- Joins a removable tail fin to an aircraft's tail cone; 24 a year.
- Datum: the fin's root face; distances along the fin's spar.
- Inboard: a socket in printed nylon, bore 18.1 mm, 64 mm deep. The spigot stays in it for good.
- Outboard: the fin's carbon spar, a tube of 18 mm bore, faced with glass inside and out, that begins at the root face and is clear for 200 mm. It slides on and off by hand.
- One M4 screw, square to the spar and 40 mm outboard, keeps the fin on.
- A separate pin stops the fin from turning.
- Load: 150 N of air load at 120 km/h, acting 415 mm outboard of the root.
- Salt spray.

The fin's root moment is 150 x 0.415 = 62 N m, and all of it crosses the gap in this bar. A solid bar of 17.8 mm has a section modulus of 554 mm³, so it sees 112 MPa. 6061-T6 yields at 240, a factor of about two.

The diameter leaves 0.2 mm of play in the tube and a glue line of 0.15 mm in the socket. The bar fills the socket's 64 mm, where the nylon is pressed with about 5 MPa at the ends. I let it run 70 mm into the fin, which keeps the pressure on the carbon slightly lower.

It is drawn bar, faced and chamfered 1 mm at both ends so that it enters easily, then ground to fit. The M4 thread goes right across, 104 mm from the inner end, where the root moment has already begun to pass into the tube. Hard anodising takes the wear of sliding. It can be scratched through, so it is the tube's ply of glass that keeps the aluminium from the carbon in salt water.

CAD program (CadQuery, mm):

```python
"""Fin spigot.

z runs outboard from its inner end; the fin's root face is at z = 64.
SPIGOT_X and FIN_SCREW_X count along the spar from the aircraft's middle, where the root face is at 100.
"""

import cadquery as cq

FIT = 0.2
TUBE_WALL = 1
FIN_SPAR_D = 20
SPIGOT_D, SPIGOT_X, FIN_SCREW_X = FIN_SPAR_D - 2 * TUBE_WALL - FIT, (36, 170), 140

length = SPIGOT_X[1] - SPIGOT_X[0]
spigot = cq.Workplane("XY").circle(SPIGOT_D / 2).extrude(length).edges("%CIRCLE").chamfer(1)
cross_hole = (
    cq.Workplane("YZ")
    .center(0, FIN_SCREW_X - SPIGOT_X[0])
    .circle(4 / 2)
    .extrude(10, both=True)
)

result = spigot.cut(cross_hole)
```
